On a crop sprayer the frame that carries the spray booms stands on the deck's front overhang, ahead of the hull, and this part holds it up from below on each side. Taking x from the machine's middle and y back from the deck's front edge, the frame's M6 bolt comes down through the 3 mm deck at x = 203, y = 17.5. The hull's front plate lies at y = 97 to 100 and the inner face of its side at x = 225.5. The plate reaches up to the deck, and its top edge has a notch 10 deep, from x = 185 out to the side, for this part to pass through. A lamp lead passes through the deck at x = 206, y = 58, in a grommet whose lip is 12 across, and an M4 screw for a hood latch comes down at x = 221, y = 110. In a 3 g jolt the frame puts 45 Nm of fore-and-aft tilt and 90 N of weight on each side. 200 are needed a year.

The bolt stands 79.5 mm ahead of the hull, so this is a short cantilever with a tilting moment at its end. I make it a flat bar of S235, 40 x 130 x 10, laser-cut, drilled and tapped, then welded in.

It runs from y = 8 to 138. The last 38 mm lie inside the hull, where the bar can be welded to both the front plate and the side, and where the latch screw finds its thread.

The 10 mm thickness gives the M6 bolt ten threads, so no nut has to be held under the deck. A 14 mm hole clears the grommet's lip and leaves 26 mm of width. That is the weakest section: about 49 Nm on 433 mm3 gives 112 MPa, half of the steel's yield. All holes go straight through, so the same piece turned over serves the other side.

The part in CadQuery (millimetres):

```python
"""Outrigger."""

import cadquery as cq

HULL_HALF = 228
HULL_T = 2.5
HULL_IN = HULL_HALF - HULL_T
OUTRIGGER_W, OUTRIGGER_T, OUTRIGGER_Y = 40, 10, (8, 138)  # carry the boom frame under the deck's overhang
LEAD_GROMMET = 10
LAMP_WAY = (206, 58)
LATCH_Y = 110
KEEPER_X = 221
FRAME_Y = 17.5
FOOT_BOLT_X = 203

result = (
    cq.Workplane("XY")
    .moveTo(HULL_IN - OUTRIGGER_W / 2, sum(OUTRIGGER_Y) / 2)
    .rect(OUTRIGGER_W, OUTRIGGER_Y[1] - OUTRIGGER_Y[0])
    .moveTo(FOOT_BOLT_X, FRAME_Y)
    .circle(3)  # M6
    .moveTo(KEEPER_X, LATCH_Y)
    .circle(2)  # M4
    .moveTo(*LAMP_WAY)
    .circle(LEAD_GROMMET / 2 + 2)
    .extrude(OUTRIGGER_T / 2, both=True)
)
```
